Oil goes into our vacuum pump through a threaded hole on top of its case. Design the plug that closes it. Users take it out at every oil change and should manage with their fingers alone.

The hole has an M24 × 1.5 thread, 6 mm deep, that starts at a flat face. Take this face as zero. It is 43 mm wide and sunk less than 2 mm into the boss around it. The seal is a soft O-ring of 50 Shore A, 27 mm inside with 3 mm cord, lying on the face. It should get 15% squeeze, the same each time, however hard somebody turns.

Inside there is oil mist, at up to about 80 °C, and 0.3 bar at worst when the exhaust filter clogs. On the 30 mm circle of the seal that lifts the plug with 0.03 N/mm² × 707 mm² = 21 N. Plan for 3,000 plugs a year.

The plug must seal by finger force and not depend on how hard it is turned. So a neck sets the squeeze: it is 27 mm wide, stands on the case's face round the thread, and holds the head 2.55 mm above it. The 3 mm O-ring lies round this neck and is squeezed by 0.45 mm, or 15%. I estimate that this takes 50 N and about 0.2 N·m, to be tested. At the ribs' 18 mm radius that is 11 N from the fingers.

The head is 34 mm wide, which covers the O-ring's 33 mm. Its underside lies higher than the edge of the recess, so fingers reach the rim's full height. But a smooth rim misses the need to take the plug out by hand. Dry fingers that pinch it with 50 N, at a friction of 0.5, tighten it with 0.5 × 50 N × 34 mm = 0.85 N·m. Loosening takes most of that again, and oily fingers, at 0.15, give only 0.26 N·m. So the rim has twenty upright, half-round ribs for the fingers to push on, 2 mm wide, 1 mm proud and 3 mm high. They make the head 36 mm wide, still well inside the 43 mm recess. Across 36 mm, even 0.85 N·m takes 24 N each from thumb and finger. Oily friction gives 0.15 × 50 N = 7.5 N of that and the ribs take the other 16 N. They stand 5 mm apart, so at least two lie under a fingertip, with 8 N on each. Dry hands can turn the ribs harder still, but 0.2 N·m already seats the neck, so nobody needs to.

It is moulded in PA6-GF30, which stands warm oil. The thread is 7 mm long and uses all 6 mm in the case. An 18.5 mm core from below keeps the wall at the thread to 2.75 mm and the roof near that, since a solid plug would sink and warp as it cools.

The part in FreeCAD (millimetres):

```python
"""Fill plug. Its soft O-ring lies round the neck, which is the stop: 15% of squeeze takes 50 N, or 0.2 N m at the rim."""

import FreeCAD as App
import Part
from FreeCAD import Vector
from math import cos, radians, sin, sqrt, tan

FILL_THREAD = (24, 1.5)
FILL_HEAD, FILL_SHANK, FILL_SEAL, FILL_NECK, FILL_BORE = (34, 4), 7, (27, 3), 2.55, 18.5
FILL_RIBS = (20, 1, 3)  # number, radius and height; they end below the head's rounded shoulder


def turned(points):
    """A body of revolution about z from (radius, z) corners."""
    corners = [Vector(x, 0, z) for x, z in points]
    face = Part.Face(Part.makePolygon(corners + corners[:1]))
    return face.revolve(Vector(0, 0, 0), Vector(0, 0, 1), 360)


def dome(r, h, rise, draft=1):
    """A drafted cylinder with a domed top and a rounded shoulder."""
    a = radians(draft)
    top = r - h * tan(a)
    shoulder = 1

    # the domed top is a sphere through the apex and the sharp shoulder
    radius = (top**2 + rise**2) / (2 * rise)
    centre = Vector(0, 0, h + rise - radius)
    apex = Vector(0, 0, h + rise)

    # the shoulder's arc touches the drafted side and the sphere from within
    out = Vector(cos(a), 0, sin(a))
    up = Vector(-sin(a), 0, cos(a))
    d = r * cos(a) - shoulder - centre.z * sin(a)
    middle = centre + out * d + up * sqrt((radius - shoulder)**2 - d**2)
    radial = (middle - centre).normalize()
    side_end = middle + out * shoulder
    dome_end = centre + radial * radius
    shoulder_mid = middle + (out + radial).normalize() * shoulder
    dome_mid = centre + (radial + Vector(0, 0, 1)).normalize() * radius

    origin, rim = Vector(0, 0, 0), Vector(r, 0, 0)
    section = Part.Wire([
        Part.LineSegment(origin, rim).toShape(),
        Part.LineSegment(rim, side_end).toShape(),
        Part.Arc(side_end, shoulder_mid, dome_end).toShape(),
        Part.Arc(dome_end, dome_mid, apex).toShape(),
        Part.LineSegment(apex, origin).toShape(),
    ])
    return Part.Face(section).revolve(origin, Vector(0, 0, 1), 360)


def fill_plug_room():
    top, r = FILL_NECK + FILL_HEAD[1] - 2, FILL_BORE / 2
    return turned([(0, -FILL_SHANK), (r, -FILL_SHANK), (r - 0.2, top - 1), (r - 1.2, top), (0, top)])


def rim_ribs():
    """Half-round ribs on the head's rim, drafted like it, so that oily fingers can loosen the plug."""
    count, r, height = FILL_RIBS
    # on the -x side the cone's seam lies inside the head
    rib = Part.makeCone(r, r - height * tan(radians(1)), height, Vector(-FILL_HEAD[0] / 2, 0, FILL_NECK))
    return [rib.rotated(Vector(0, 0, 0), Vector(0, 0, 1), k * 360 / count) for k in range(count)]


head = dome(FILL_HEAD[0] / 2, FILL_HEAD[1], 0.8).translated(Vector(0, 0, FILL_NECK))
neck = Part.makeCylinder(FILL_SEAL[0] / 2, FILL_NECK)
shank = Part.makeCylinder(FILL_THREAD[0] / 2, FILL_SHANK, Vector(0, 0, -FILL_SHANK))
plug = head.multiFuse([neck, shank, *rim_ribs()]).removeSplitter()
plug = plug.cut(fill_plug_room()).removeSplitter()

result = plug
Part.show(result)
```
